On the belly of a toy robot two studs are left showing between a pair of curved covers, and they need a smooth cap. The studs are 8 mm apart, 4.84 mm across and 1.7 mm high. The covers stand 8.2 mm apart, with the studs midway between them, and their tops lie 3.2 mm above the studs' base; the cap should finish level with them. Other caps and bricks on the 8 mm grid may follow above and below it. It is pressed on by a child and should stay on in play. One a robot, 50,000 a year.

A cap level with its neighbours is 3.2 mm high, and on the grid it measures 15.8 × 7.8 mm. That leaves 0.2 mm to the cover on each side.

The top is plain. Inside, 1.5 mm walls leave a room of 12.8 × 4.8 mm, so both studs are held by 0.04 mm at the sides and at the ends. A 1.2 mm roof leaves 2.0 mm of depth, and the cap sits down before it meets the 1.7 mm studs.

One post of 3.03 mm hangs in the middle. The gap between the studs is 8 − 4.84 = 3.16 mm, so it passes freely.

It is an ABS injection moulding, parted at the underside. With no stud to hide a gate, the gate lies on the rim and the visible top stays clean.

CAD program (build123d, mm):

```python
"""Tile 1x2."""

import functools
import math
from build123d import *

PITCH = 8.0
PLATE = 3.2
GAP = 0.1  # a piece ends this far inside the grid
WALL = 1.5
ROOF = 1.2
DRAFT = 0.6  # degrees
STUD_D = 4.84  # 0.04 tight between walls and tubes; posts pass beside it
STUD_H = 1.7
LEAD_IN = 0.3  # chamfer on studs, axles, pegs and bores
TUBE_D = 6.51
TUBE_BORE = 4.4
STUD_BORE = 3.0  # leaves a hollow stud a wall that fills
POST_D = 3.03  # under one-wide pieces; tight in a hollow stud
UP = (Align.CENTER, Align.CENTER, Align.MIN)
LEAN = math.tan(math.radians(DRAFT))


def size(studs):
    return studs * PITCH - 2 * GAP


def grid(nx, ny):
    return [((i - (nx - 1) / 2) * PITCH, (j - (ny - 1) / 2) * PITCH) for i in range(nx) for j in range(ny)]


def drafted(sketch, z0, z1, mode=Mode.ADD):
    """Extrudes a sketch drawn on XY from z0 to z1, narrowing by the draft on its way."""
    with BuildPart() as prism:
        extrude(sketch, abs(z1 - z0), dir=(0, 0, 1), taper=DRAFT)
        if z1 < z0:
            mirror(about=Plane.XY, mode=Mode.REPLACE)
    add(prism.part.moved(Location((0, 0, z0))), mode=mode)


def block(length, width, z0, z1, at=(0, 0), mode=Mode.ADD):
    with BuildSketch() as outline:
        with Locations(at):
            Rectangle(length, width)
    drafted(outline.sketch, z0, z1, mode)


def post(d, z0, z1, places=((0, 0),), mode=Mode.ADD, lean=LEAN):
    """Round posts or holes that are d across at z0 and narrow towards z1."""
    height = abs(z1 - z0)
    radii = (d / 2, d / 2 - height * lean)
    with Locations(*[(x, y, min(z0, z1)) for x, y in places]):
        Cone(*(radii if z1 > z0 else radii[::-1]), height, align=UP, mode=mode)


@functools.cache
def stud(hollow):
    radius, bore = STUD_D / 2, STUD_BORE / 2 if hollow else 0
    with BuildPart() as part:
        turned([(bore, 0), (radius, 0), (radius, STUD_H - LEAD_IN), (radius - LEAD_IN, STUD_H), (bore, STUD_H)])
    return part.part


def studs(places, z, hollow=False, plane=Plane.XY):
    shape = stud(hollow)
    with Locations(*[plane.location * Location((x, y, z)) for x, y in places]):
        add(shape)


def tubes(places, depth):
    """Leaves stud tubes standing in the room that is being built."""
    post(TUBE_D + 2 * depth * LEAN, depth, 0, places, Mode.SUBTRACT)
    post(TUBE_BORE, 0, depth, places)


def underside(nx, ny, depth, post_d=POST_D):
    """The room under a brick, with the tubes that grip the studs or the posts that pass between them."""
    with BuildPart() as room:
        block(size(nx) - 2 * WALL, size(ny) - 2 * WALL, 0, depth)
        if min(nx, ny) > 1:
            tubes(grid(nx - 1, ny - 1), depth)
        elif max(nx, ny) > 1:
            post(post_d + 2 * depth * LEAN, depth, 0, grid(max(nx - 1, 1), max(ny - 1, 1)), Mode.SUBTRACT)
    return room.part


def brick(nx, ny, height=PLATE, top=None, post_d=POST_D):
    """A plate or brick; top lists its studs where they don't fill the grid."""
    with BuildPart() as part:
        block(size(nx), size(ny), 0, height)
        add(underside(nx, ny, height - ROOF, post_d), mode=Mode.SUBTRACT)
        if top != []:
            studs(top or grid(nx, ny), height)
    return part.part


def turned(points, axis=Axis.Z, mode=Mode.ADD):
    with BuildSketch(Plane.XZ) as section:
        Polygon(*points, align=None)
    revolve(section.sketch, axis, mode=mode)


@functools.cache
def make_tile_1x2():
    return brick(2, 1, top=[])


result = make_tile_1x2()
```
